Inside a bench gel analyser, a cross-wall holds up the rear edges of the moulded covers. With x from mid-width, z from the bench and y rearward, 50 at the cover screws (all mm), it stands on a floor at z 16.5 that has M3 threads at (-340/-100/150,23), and five cover lugs, each 20 mm wide, rest on it at z 160 with M3 screws at x -340/-100/-40/60/155; a hand may press on one of them with 50 N. It has to fit between side walls at x -368.5 and 176, let the air from a heat sink at x -284 to -150 and the cables of a board at x -50 to 100 pass rearward, and offer a flat underside for a 19 mm square cable-tie base at (105,48), all in a dry, closed space, for 400 instruments a year.

The covers need a ledge 143.5 mm above the floor, with air and cables passing beneath it. A Z-shaped fold in 1.5 mm galvanised steel does this in one piece: a foot forward onto the floor, a web, and a flange rearward under the lugs. In a dry space the zinc needs no paint. The lug screws stand 15.5 mm behind the web, so 50 N on one lug, spread over 40 mm of flange, gives 50 x 15.5 / (40 x 1.5²/6) = 52 MPa. The flange is 25.5 mm deep, which also takes the 19 mm tie base. Its M3 threads are in drawn collars that hang down, so the lugs lie flat. Two openings, 230 x 122 and 200 x 122 mm, leave posts 34, 50 and 22 mm wide. Four of the five lugs stand over a post or within 10 mm of one; only the lug at x 60 loads the band above an opening.

The model, in CadQuery:

```python
"""Bulkhead."""

import cadquery as cq

T = 1.5
COLLAR_H = 1.3
FOOT = 15
FLOOR = FOOT + T
LEDGE = 160
LUG_Y = 50
BULKHEAD_Y = 33
PARTITION_X = 176
MIGRATION_LUGS, FRONT_LUGS = ([(x, LUG_Y) for x in xs] for xs in ((-340, -100), (-40, 60, 155)))
BULKHEAD_SCREWS = [(x, BULKHEAD_Y - 10) for x in (-340, -100, 150)]

y = BULKHEAD_Y + T / 2

# Bent sheet, with inside radius T
result = (
    cq.Workplane("YZ", origin=(-364, 0, 0))
    .moveTo(y - 18, FLOOR)
    .lineTo(BULKHEAD_Y - T, FLOOR)
    .tangentArcPoint((2 * T, 2 * T))
    .lineTo(BULKHEAD_Y + T, LEDGE - 2 * T)
    .tangentArcPoint((T, T))
    .lineTo(LUG_Y + 10, LEDGE - T)
    .lineTo(LUG_Y + 10, LEDGE)
    .lineTo(BULKHEAD_Y + 2 * T, LEDGE)
    .tangentArcPoint((-2 * T, -2 * T))
    .lineTo(BULKHEAD_Y, FLOOR + 2 * T)
    .tangentArcPoint((-T, -T))
    .lineTo(y - 18, FLOOR + T)
    .close()
    .extrude(PARTITION_X - 4 + 364)
)

for x0, x1 in ((-330, -100), (-50, 150)):  # cooling air; wiring
    window = (
        cq.Workplane("XZ", origin=(0, y + T, 0))
        .moveTo((x0 + x1) / 2, (26 + 148) / 2)
        .rect(x1 - x0, 148 - 26)
        .extrude(2 * T)
    )
    result = result.cut(window)

screws = cq.Workplane("XY", origin=(0, 0, FLOOR)).pushPoints(BULKHEAD_SCREWS).circle(3.4 / 2).extrude(T)
result = result.cut(screws)

# Drawn collars, tapped M3, on the underside of the ledge
lugs = cq.Workplane("XY", origin=(0, 0, LEDGE - T - COLLAR_H)).pushPoints(MIGRATION_LUGS + FRONT_LUGS)
collars = lugs.circle((3 + T) / 2).extrude(COLLAR_H)
threads = lugs.circle(3 / 2).extrude(COLLAR_H + T)
result = result.union(collars).cut(threads)
```
